On the outside of each ankle of a toy robot is a flat round face, 21 mm across with its edge rounded by 1 mm. In its centre is a blind hole, 4.2 mm wide at the mouth, 6 mm deep and tapering by 0.55° a side. This piece covers the hole and should look like the end of a pivot. The sole of the foot stands out about 6 mm beyond the face, and the cap has to stay inside that so that it isn't knocked off. It carries no load, but small fingers mustn't prise it away, and we use 60,000 a year.

A trim piece with a centre hole to sit in needs only a disc and a peg, moulded in one from black ABS and glued.

The disc is 19.6 mm across, which leaves a narrow even border on the 21 mm face. It falls from 2.3 mm to a rim of 0.9 mm, so there is little edge to get hold of. A 7.6 mm raised middle, 0.4 mm higher, suggests the end of a pivot. The total of 2.7 mm stays well inside the sole.

The peg is 4.1 mm thick and 4.4 mm long, with the same 0.55° taper as the hole, so the glue gap stays even. The hole is 1.6 mm deeper than the peg, which gives surplus glue somewhere to go and lets the disc sit down flat. The mould parts at the disc's back, where no line shows.

The part in build123d (millimetres):

```python
"""Ankle cap."""

from math import radians, tan
from build123d import *

EAR_R = 11
CAP_PEG_D = 4.1
d = 2 * EAR_R - 2.4
height = 2.3
boss_d = 7.6
lift = 0.4
peg = 4.4

with BuildPart() as dome:
    with BuildSketch(Plane.XZ):
        with BuildLine():
            TangentArc((boss_d / 2 + 0.2, height), (d / 2, 0.9), tangent=(1, -0.15))
            r = CAP_PEG_D / 2
            Polyline((d / 2, 0.9), (d / 2 + 0.02, 0), (r, 0), (r - (peg - 0.4) * tan(radians(0.55)), 0.4 - peg), (r - 0.3, -peg), (0, -peg), (0, height + lift), (boss_d / 2, height + lift), (boss_d / 2 + 0.2, height))
        make_face()
    revolve(axis=Axis.Z)

result = dome.part
```
